In a hoist control, a small rocker between two push buttons stops both from being pressed home together. This part carries the rocker's pivot.

Datum: top of the contact plate, midway between the buttons; x along the row, y across, z up.
- Rocker: 10 mm wide in y, swings 13° each way. Its hub has a radius of 2.8 mm, and its belly lies 2.3 mm below the pivot.
- Pivot: steel grooved pin, 2.5 × 16 mm, along y at z 5.3. It must not turn or creep out.
- Plate: screw bosses at y ±11 for 2.9 mm tapping screws with 5.5 mm heads.
- Room: the button feet come down beyond x ±10, and the button bodies end at z 11. Under the feet, contact plungers 3 mm wide in y stand up through the plate at y 0, from x ±6.5 outward and up to z 7.4.
- Worst load: both buttons pushed with 100 N, so 200 N downward on the pin.
- Inside the housing, -25 to +40 °C.
- 90,000 a year.

The pin is pressed in, so the material has to give a little and keep its grip. Acetal does that, and the piece is injection moulded with one side pin that forms both pivot holes in line.

Two cheeks stand 10.3 mm apart, which gives the 10 mm rocker 0.3 mm of play. Each is 2.5 mm thick. With 100 N on each, the pin bears at 100 / (2.4 × 2.5) = 17 MPa, draft included. The holes are 2.42 mm for the 2.5 mm pin, and the ridges beside its grooves bite in.

The load presses the holder on to the plate, so the screws only locate it and a base of 1.8 mm is enough. The rocker's hub clears that base by 5.3 - 2.8 - 1.8 = 0.7 mm, and at the full 13° its belly still clears the base's edge by 0.3 mm. The base is 7 mm wide, which leaves 3 mm to the contact plungers on either side and more to the button feet. The cheeks' outer faces leave 0.6 mm to the screw heads, and their tops end at z 8.1, below the button bodies.

CAD program (CadQuery, mm):

```python
"""Rocker holder."""

import cadquery as cq

DRAFT = 0.6
SMALL_HOLE = 3.2
SMALL_GRIP = 1.8
ROCKER_Z = 5.3
ROCKER_T = 10
HUB_R = 2.8
HOLDER_T, HOLDER_W, HOLDER_SCREWS, CHEEK_T, ROCKER_PIN_D, ROCKER_PIN_L, PIN_GRIP = SMALL_GRIP, 7, (-11, 11), 2.5, 2.5, 16, 0.08

holder = (
    cq.Workplane("XY")
    .slot2D(2 * HOLDER_SCREWS[1] + HOLDER_W, HOLDER_W, 90)
    .extrude(HOLDER_T)
    .faces(">Z")
    .workplane(origin=(0, 0, 0))
    .pushPoints([(0, y) for y in HOLDER_SCREWS])
    .hole(SMALL_HOLE)
)

cheek_y = (ROCKER_T + CHEEK_T + 0.3) / 2
cheeks = (
    cq.Workplane("XY")
    .pushPoints([(0, -cheek_y), (0, cheek_y)])
    .rect(HOLDER_W - 1, CHEEK_T)
    .extrude(ROCKER_Z + HUB_R, taper=DRAFT)
)

pin = (
    cq.Workplane("XZ", origin=(0, 0, ROCKER_Z))
    .circle((ROCKER_PIN_D - PIN_GRIP) / 2)
    .extrude(ROCKER_PIN_L, both=True)
)

result = holder.union(cheeks).cut(pin)
```
